- Where a cable bundle comes up through a robot's turning body, a 3 mm rubber diaphragm keeps chips and coolant out. This part presses the diaphragm down all round.
- Origin: the middle of the opening.
- Under the rubber: a flat round boss of 190 mm diameter with a 128 mm opening and six M6 threads on a 154 mm circle, the first on the x axis.
- Through the middle: the bundle, 42 mm thick.
- On top stands a steel bridge, 8 mm thick and 152 mm long, parallel to x, between y = −35.5 and −27.5. It holds the bundle's clamp and passes its pull and twist into this part.
- One per robot, 200 robots a year.

A flat ring does both jobs: it squeezes the rubber and gives the bridge two feet. It is laser-cut from 3 mm S235, which welds readily to the bridge; the two are painted together afterwards.

The 124 mm hole leaves the bundle free and the rubber gripped right up to the boss's opening. Outside, the ring is an octagon 176 mm across flats with corners rounded at 40 mm, so it stays within the boss.

That leaves a rim 26 mm wide at the flats, with the six 6.6 mm screw holes in it. At the bridge's line the rim gives each foot at least 20 mm to be welded on. The bridge passes between the screws on the x axis and the next pair, so every head stays within reach of a key.

CAD program (CadQuery, mm):

```python
"""Seal ring."""

import cadquery as cq

CLEARANCE = 6.6                              # M6
SEAL_RADIUS = 88
THICKNESS = 3


def octagon(side, cut):
    a, b = side / 2, side / 2 - cut
    return [(a, -b), (a, b), (b, a), (-b, a), (-a, b), (-a, -b), (-b, -a), (b, -a)]


result = (
    cq.Workplane("XY")
    .polyline(octagon(2 * SEAL_RADIUS, 52))
    .close()
    .extrude(THICKNESS)
    .edges("|Z")
    .fillet(40)
    # way
    .faces(">Z")
    .workplane(origin=(0, 0, THICKNESS))
    .hole(124)
    # screws
    .faces(">Z")
    .workplane(origin=(0, 0, THICKNESS))
    .polarArray(154 / 2, 0, 360, 6)
    .hole(CLEARANCE)
)
```
